A servo gearbox steers a vehicle through this shaft with its gear: 13 N m lasting, 26 N m at peak, 165 degrees each way. Heights are from the housing's foot. The rack is a round bar of 20 with teeth of module 1.5 and 20 degrees cut into its side; its axis is 22 from the shaft's at a height of 29, with its pitch line 8.5 nearer. The shaft runs in a 6001 bearing at 5 to 13 and a 6202 at 54 to 65, inside a bore of 32. A coupling hub with a 14 mm bore and a 5 mm keyway covers 67 to 85.5, and the shaft must end inside it. A sensor magnet's holder with a 6 mm stem, 6 long, is glued into the lower end. 200 a year.

Centre distance less pitch line leaves a pitch radius of 13.5, which is 18 teeth of module 1.5. That is one more than the 17 at which a 20 degree tooth starts to be undercut, so a standard profile works.

At 26 N m the teeth carry 1.9 kN. Their face is 22, but the round rack is only about 10.5 wide at its pitch line. Over that width the load bends them with about 400 MPa, so gear and shaft are one piece of 42CrMo4. The teeth are induction hardened to 52 HRC and the bearing journals ground, 0.01 over size for a light press.

The root is 23.3 across and the shoulder beside it 20, so the hob runs out freely. Shoulders of 16 and 20 locate the bearings.

The top ends at 84, 1.5 inside the hub. Its keyseat takes a 5 x 5 x 14 key. The lower end has a recess 6.1 wide and 6.5 deep, which leaves room for glue.

The part in build123d (millimetres):

```python
"""Pinion. A recess below for the magnet's holder, a keyseat above for the coupling."""

import math
from build123d import *

FIT = 0.01  # a sliding journal lies so far under its bore, on the radius
SHAFT_TIGHT = 0.01
MODULE = 1.5
PINION_TEETH = 18
BACKLASH = 0.1
RACK_AXIS = 29
LOWER_BEARING, UPPER_BEARING, LOWER_SEAT, UPPER_SEAT = (12, 28, 8), (15, 35, 11), 5, 54  # 6001 and 6202
SHAFT_D = 14
PINION_TOP = 84
COUPLING_Z = 67
COUPLING_HUB = 18.5
COUPLING_GAP = 13
SHAFT_KEY = 5
SHAFT_KEY_L = 14
KEYSEAT = 4
PINION_FOOT = 4
MAGNET = (6, 3)
HOLDER_STEM = 6
COUPLING_L = 2 * COUPLING_HUB + COUPLING_GAP
PITCH_R = MODULE * PINION_TEETH / 2
Z = Vector(0, 0, 1)
BOTH = (-1, 1)


def outline(*points):
    """A sketch through (u, v) corners; a third number rounds that corner."""
    corners = []
    for before, here, after in zip(points[-1:] + points, points, points[1:] + points[:1]):
        p = Vector(here[:2])
        if len(here) > 2 and here[2]:
            a, b = (Vector(before[:2]) - p).normalized(), (Vector(after[:2]) - p).normalized()
            half = math.radians(a.get_angle(b)) / 2
            reach, rise = here[2] / math.tan(half), here[2] / math.sin(half) - here[2]
            corners.append((p + a * reach, p + (a + b).normalized() * rise, p + b * reach))
        else:
            corners.append((p,))
    edges = []
    for corner, following in zip(corners, corners[1:] + corners[:1]):
        if len(corner) == 3:
            edges.append(Edge.make_three_point_arc(*corner))
        if (following[0] - corner[-1]).length > 1e-6:
            edges.append(Edge.make_line(corner[-1], following[0]))
    face = Face(Wire(edges))
    return face if face.normal_at().Z > 0 else -face


def mirrored(*points):
    """Corners followed by their mirror image in the v axis."""
    return (*points, *((-p[0], *p[1:]) for p in reversed(points)))


def half_section(*points):
    """The (radius, z) section of a round piece."""
    return Plane.XZ * outline(*points)


def about(size, middle=0):
    return (middle - size / 2, middle + size / 2)


TEETH_Z = about(22, RACK_AXIS)
SET_SCREW_Z = (COUPLING_Z + 8, COUPLING_Z + COUPLING_L - 8)


def pinion_teeth():
    """Involute teeth of 20 degrees, one of them pointing to +y."""
    base, root, tip = PITCH_R * math.cos(math.radians(20)), PITCH_R - 1.25 * MODULE, PITCH_R + MODULE
    involute = lambda r: math.tan(math.acos(base / r)) - math.acos(base / r)
    half = lambda r: math.degrees((math.pi * MODULE / 2 - BACKLASH) / (2 * PITCH_R) + involute(PITCH_R) - involute(max(r, base)))
    spot = lambda r, angle: Vector(0, r).rotate(Axis.Z, angle)
    radii, step, edges = [base + (tip - base) * (k / 5) ** 1.5 for k in range(6)], 360 / PINION_TEETH, []
    for a in (step * k for k in range(PINION_TEETH)):
        for s in BOTH:
            edges.append(Edge.make_line(spot(root, a + s * half(root)), spot(base, a + s * half(base))))
            edges.append(Edge.make_spline([spot(r, a + s * half(r)) for r in radii]))
        edges.append(Edge.make_three_point_arc(spot(tip, a - half(tip)), spot(tip, a), spot(tip, a + half(tip))))
        edges.append(Edge.make_three_point_arc(spot(root, a + half(root)), spot(root, a + step / 2), spot(root, a + step - half(root))))
    return Face(Wire(edges))


def pinion_shaft(stock=0.0):
    """stock is what the lathe leaves on the journals for grinding."""
    low, up, shaft = (LOWER_BEARING[0] + SHAFT_TIGHT) / 2 + stock, (UPPER_BEARING[0] + SHAFT_TIGHT) / 2 + stock, SHAFT_D / 2 - FIT
    shoulder, top = LOWER_SEAT + LOWER_BEARING[2], UPPER_SEAT + UPPER_BEARING[2]
    recess, floor = MAGNET[0] / 2 + 0.05, PINION_FOOT + HOLDER_STEM + 0.5
    return half_section((0, floor), (recess, floor), (recess, PINION_FOOT), (low - 0.8, PINION_FOOT), (low, PINION_FOOT + 0.8), (low, shoulder), (8, shoulder), (8, TEETH_Z[0] - 1), (9, TEETH_Z[0]), (11, TEETH_Z[0]), (11, TEETH_Z[1]), (10, TEETH_Z[1] + 1), (10, UPPER_SEAT), (up, UPPER_SEAT), (up, top), (shaft, top + 1),
                        (shaft, PINION_TOP - 0.5), (shaft - 0.5, PINION_TOP), (0, PINION_TOP))


def shaft_key(z, mode=Mode.ADD, width=SHAFT_KEY):
    """A round-ended key, or its seat, on the +x side of a shaft."""
    r = width / 2
    low, high = about(SHAFT_KEY_L - SHAFT_KEY + width, z)
    extrude(Plane.YZ.offset(KEYSEAT) * outline(*mirrored((r, low, r), (r, high, r))), SHAFT_KEY, mode=mode)


with BuildPart() as part:
    revolve(pinion_shaft(), Axis.Z)
    extrude(Plane.XY.offset(TEETH_Z[0]) * pinion_teeth(), TEETH_Z[1] - TEETH_Z[0], dir=Z)
    shaft_key(SET_SCREW_Z[0], Mode.SUBTRACT)

result = part.part
```
